- One side of a spraying drone's landing gear: two legs and the skid between them.
- Datum: ground under the aircraft's centre; x outboard, y fore and aft, z up.
- Sockets: vertical, 20.5 mm bore, at x = 162.5, y = ±143. Mouths at z = 432, 60 mm deep. An M4 screw crosses each at z = 472, 30 degrees from x in plan.
- Feet: foam sleeves, 20 mm bore and 42 mm outside, slid over the lower corners.
- Tubes to the opposite side are clamped round the legs at z = 238.
- Spray falls beyond x = 380; feet stay inside that.
- The aircraft stands on a 20 degree slope, with its centre of mass up to 500 mm high.
- Level hard landing: 207 N up at each foot.
- 400 a year; a bent one is replaced in the field.

Standing on 20 degrees needs 500 x tan 20° = 182 mm from centre to foot. The skid lies at x = 304, and its straight part reaches about 234 mm fore and aft.

One 20 x 1.2 mm tube of 6061 makes both legs and the skid. It is bent in the T4 temper on a 60 mm radius, three diameters, then aged to T6; annealed tube would not harden by ageing alone. Nothing is welded to it, so it keeps its strength where it bends most. At the socket's mouth the foot's offset is 168 mm: 207 N makes 35 N m, or 111 MPa.

The skid's axis is 21 mm up, half a foot sleeve. The ends stand vertical and reach 56 mm into the sockets, with a 0.6 mm chamfer to enter. A 4.5 mm hole in each takes the cross screw, so a damaged frame comes out with two screws once its clamps are undone. It is powder-coated.

The model, in CadQuery:

```python
"""Leg frame."""

from math import cos, radians, sin
import cadquery as cq

ARM_Z = 580  # plane of the arms over the floor; other heights count from this plane
CLEAR = {3: 3.4, 4: 4.5, 5: 5.5, 6: 6.6}
NODE_R = 245
BRACE_Z = -12
POST_ALONG = 165
POST_BOLT = 96
POST_X, POST_Y = NODE_R - POST_ALONG * cos(radians(60)), POST_ALONG * sin(radians(60))
LEG_D, LEG_WALL, LEG_BEND_R, LEG_LEAD_IN = 20, 1.2, 60, 0.6
FOOT_D = 42
LEG_TOP_Z, KNEE_Z, SKID_X, SKID_Y, SKID_Z = -92, -168, 304, 326, FOOT_D / 2 - ARM_Z
LEG_PATH = [cq.Vector(POST_X, -POST_Y, LEG_TOP_Z), cq.Vector(POST_X, -POST_Y, KNEE_Z), cq.Vector(SKID_X, -SKID_Y, SKID_Z),
            cq.Vector(SKID_X, SKID_Y, SKID_Z), cq.Vector(POST_X, POST_Y, KNEE_Z), cq.Vector(POST_X, POST_Y, LEG_TOP_Z)]


def bent_tube(d, wall, points, radius):
    path = cq.Wire.makePolygon(points).fillet(radius)
    return (
        cq.Workplane("XY", origin=points[0])
        .circle(d / 2)
        .circle(d / 2 - wall)
        .sweep(path, transition="transformed")
    )


LEG_BOLTS = [
    (cq.Vector(POST_X, side * POST_Y, BRACE_Z - POST_BOLT), cq.Vector(cos(radians(30)), side * sin(radians(30)), 0))
    for side in (-1, 1)
]

frame = (
    bent_tube(LEG_D, LEG_WALL, LEG_PATH, LEG_BEND_R)
    .faces(">Z")
    .edges(cq.selectors.RadiusNthSelector(-1))
    .chamfer(LEG_LEAD_IN)
)
for at, way in LEG_BOLTS:
    bore = cq.Workplane(cq.Plane(at, (0, 0, 1), way)).circle(CLEAR[4] / 2).extrude(LEG_D, both=True)
    frame = frame.cut(bore)

result = frame
```
